- The pivot of a folding propeller blade on a drone. The blade must swing freely enough to fold by hand, while its bolt is fully tight.
- Blade root: 7 mm thick, with a 7 mm bore, in carbon fibre.
- Stacked with the root between two flat hub plates: two slip washers of 0.5 mm and a wave spring that works at 0.6 mm. Their bores are 7.2 mm.
- An M4 bolt passes through everything and clamps the hub plates.
- Load: about 1,000 N of centrifugal pull at 4,450 rpm, estimated for a 32 g blade.
- Rain and dust; 800 a year.

A tight bolt would clamp the blade solid, so the sleeve takes the clamping force and sets the gap. Its length is the sum of the stack: 7 + 2 × 0.5 + 0.6 = 8.6 mm. The spring then always works at its intended height, however tight the bolt.

Outside it is 6.94 mm, which leaves the blade 0.06 mm of play. The 1,000 N pull spreads over 7 × 6.94 mm, about 21 MPa on the carbon. Directly on the M4 bolt it would be 36 MPa. The 4.1 mm bore fits the bolt closely, and the wall is 1.4 mm.

It is turned from stainless bar: drilled, turned and faced to length. Steel bears the clamping, and the grade neither rusts nor needs plating that would wear off. One end has a 0.3 mm chamfer to lead the blade on.

CAD program (CadQuery, mm):

```python
"""Blade sleeve."""

import cadquery as cq

WAVE_GAP = 0.6
BLADE_ROOT_T = 7
SLIP_T = 0.5
SLEEVE_L = BLADE_ROOT_T + 2 * SLIP_T + WAVE_GAP
SLEEVE_PROFILE = [(2.05, 0), (3.47, 0), (3.47, SLEEVE_L - 0.3), (3.17, SLEEVE_L), (2.05, SLEEVE_L)]

result = cq.Workplane("XZ").polyline(SLEEVE_PROFILE).close().revolve(360, (0, 0), (0, 1))
```
